The robot's front and rear shells swing against each other about a cross axis at x 80, z 64 (x forward from the wheel axle, z up from the floor). The swing is 3.7 degrees each way, up to 5 if the buffers squash. On the right side, the seam needs closing from inside.

The shells are 3 mm thick. The rear one ends at x -8, the front one starts at x 8. The seam climbs from the wheel opening up the side wall, over a bevelled shoulder and along the deck, 219 mm high, to a collar 243 mm from the centre line. Shell surfaces come as CAD.

Fix your part to the front shell only. The tyre, radius 80 mm about x 0, z 80, belongs to the rear half. Expect dust and the odd finger. 400 a year.

A flat strip would scrape or gape, because the shells turn against each other. So the tongue's outer face is the rear shell's edge section, set 2 mm under its inner face and swept about the hinge axis. It keeps that play through the whole swing; measured square to the curve, it is 1.7 mm under the deck.

The tongue reaches to x -28, 20 mm under the rear shell. At deck height the seam opens by 10 mm at 3.7 degrees and by 13.6 at 5, so at least 6 mm of overlap stays. The other end is bonded under the front shell as far as x 34.

At the wheel the lower edge follows a radius of 88 mm. That is 8 mm off the tyre at rest, 2.7 mm at 3.7 degrees and only 0.9 mm at 5, with the buffers squashed. Printing and bonding by hand can use up that 0.9 mm, and then the tyre rubs. So the radius must grow to 90 mm (ARCH_R + 3.5 in the program): that leaves 2.9 mm at 5 degrees, and bares only 2 mm more of the seam's foot. The tongue's wall is 2.5 mm at the side and 2.2 mm under the deck, and the bonded end is 4.5 mm thick. A doubly curved piece like this suits nylon powder printing, which needs neither tool nor draft.

CAD program (build123d, mm):

```python
"""Right seam lap."""

import math
from functools import cache
from build123d import *

FRONT, REAR = 1, -1
WIDTH = 650
HEIGHT = 300
END, SIDE, BOW_R, CORNER_R = 468, 316, 750, 128  # the plan at the shells' foot
SILL, DRAFT, WALL = 53, 2.5, 3
SHELL_FOOT = SILL + 0.5
DECK = {FRONT: 210, REAR: 233}
SHOULDER, DECK_SIDE, EDGE_R = 23, 283, 9
RAMP = {FRONT: 80, REAR: 125}  # the deck falls between these distances from the axle
SHELL_GAP = 16
COLLAR_SIDE = 243
SEAM_LAP, SEAM_LAP_T, SEAM_PLAY = (-28, 34), 2.5, 2  # closes the shells' gap from inside: x from and to, its tongue's wall, its play under the rear shell
ARCH_R = 86.5
WHEEL_D = 160
AXLE_Z = WHEEL_D / 2
PAD = 34
PIVOT_X = 80
CLEVIS_H = 30
PIVOT_Z = PAD + CLEVIS_H


def tan(degrees):
    return math.tan(math.radians(degrees))


def polar(r, degrees, centre=(0, 0)):
    return (centre[0] + r * math.cos(math.radians(degrees)), centre[1] + r * math.sin(math.radians(degrees)))


def heading(a, b):
    return math.degrees(math.atan2(b[1] - a[1], b[0] - a[0]))


def corner_centre(end, side, bow_r, corner_r):
    return end - bow_r + math.sqrt((bow_r - corner_r) ** 2 - (side - corner_r) ** 2), side - corner_r


def plan(end, side, bow_r, corner_r, z, start):
    """One end of the body at height z, from x = start: straight sides, round corners and a bow."""
    x, y = corner_centre(end, side, bow_r, corner_r)
    bow_x, bow_y = polar(corner_r, heading((end - bow_r, 0), (x, y)), (x, y))
    with BuildSketch(Plane.XY.offset(z)) as outline:
        with BuildLine():
            Polyline((x, side), (start, side), (start, -side), (x, -side))
            RadiusArc((x, -side), (bow_x, -bow_y), -corner_r)
            ThreePointArc((bow_x, -bow_y), (end, 0), (bow_x, bow_y))
            RadiusArc((bow_x, bow_y), (x, side), -corner_r)
        make_face()
    return outline.sketch


def inset_plan(inset, z, start):
    return plan(END - inset, SIDE - inset, BOW_R - inset, CORNER_R - inset, z, start)


def wall_plan(inset, z, start):
    return inset_plan(inset + (z - SILL) * tan(DRAFT), z, start)


def edges_at(part, z, start):
    return [e for e in part.edges() if all(abs(e.position_at(t).Z - z) < 0.01 for t in (0.3, 0.7)) and e.center().X > start + 1]


@cache
def body_end(end, inset, foot):
    """The body beyond the ramp: walls, a bevelled shoulder that flattens out toward the nose, and the deck."""
    start, deck = RAMP[end], DECK[end] - inset
    knee = DECK[end] - SHOULDER - inset * (0.66 if end == FRONT else 0.34)
    with BuildPart() as body:
        loft([wall_plan(inset, foot, start), wall_plan(inset, knee, start)], ruled=True)
        if end == FRONT:
            crown = plan(420 - 0.3 * inset, 296 - 0.55 * inset, 700, 122, DECK[end] - 10 - 0.9 * inset, start)
            loft([wall_plan(inset, knee, start), crown, plan(366, DECK_SIDE - 0.35 * inset, 650, 122, deck, start)])
        else:
            loft([wall_plan(inset, knee, start), plan(454 - 0.65 * inset, DECK_SIDE - 0.3 * inset, 740, 112 - 0.5 * inset, deck, start)], ruled=True)
        for z in (knee, deck):
            fillet(edges_at(body.part, z, start), EDGE_R - inset)
    return body.part.rotate(Axis.Z, 90 - 90 * end)


@cache
def ramp(inset, foot=SHELL_FOOT - 10):
    """The body between its two ends."""
    tail, nose = body_end(REAR, inset, foot), body_end(FRONT, inset, foot)
    with BuildPart() as body:
        loft([tail.faces().sort_by(Axis.X)[-1], nose.faces().sort_by(Axis.X)[0]], ruled=True)
    return body.part


def keep_end(end, gap):
    split(bisect_by=Plane((end * gap / 2, 0, 0), z_dir=(end, 0, 0)))


def swung_edge(inset):
    """The body's section at the rear shell's edge, so far under its surface, turned both ways about the chassis pivot."""
    axis, middle = Axis((PIVOT_X, 0, PIVOT_Z), (0, 1, 0)), ramp(inset)
    with BuildPart() as tail:
        add(middle)
        keep_end(REAR, SHELL_GAP)
        split(bisect_by=Plane.XY.offset(WHEEL_D - 40))
    with BuildPart() as body:
        revolve(tail.faces().sort_by(Axis.X)[-1].rotate(axis, -15), axis, 50)
    return body.part


@cache
def seam_lap():
    """Bonded inside the front shell, on the left. Its tongue floors the seam and curves about the pivot, so it keeps its play under the rear shell through the whole swing."""
    under = WALL + SEAM_PLAY + SEAM_LAP_T
    outer, inner, back, face = ramp(WALL), ramp(under), swung_edge(WALL + SEAM_PLAY), swung_edge(under)
    with BuildPart() as beyond_tongue:
        with Locations((SHELL_GAP / 2, 0, 0)):
            Box(100, 2 * WIDTH, HEIGHT, align=(Align.MAX, Align.CENTER, Align.MIN))
        add(back, mode=Mode.SUBTRACT)
    with BuildPart() as hollow:
        add(inner)
        add(face, mode=Mode.INTERSECT)
    with BuildPart() as piece:
        with Locations((SEAM_LAP[0], COLLAR_SIDE + 1, WHEEL_D + 5)):
            Box(SEAM_LAP[1] - SEAM_LAP[0], SIDE - COLLAR_SIDE, DECK[REAR] - WHEEL_D, align=Align.MIN)
        add(outer, mode=Mode.INTERSECT)
        add([beyond_tongue.part, hollow.part], mode=Mode.SUBTRACT)
        with Locations((0, SIDE, AXLE_Z)):
            Cylinder(ARCH_R + 1.5, 100, rotation=(90, 0, 0), mode=Mode.SUBTRACT)
    return piece.part


result = mirror(seam_lap(), Plane.XZ)
```
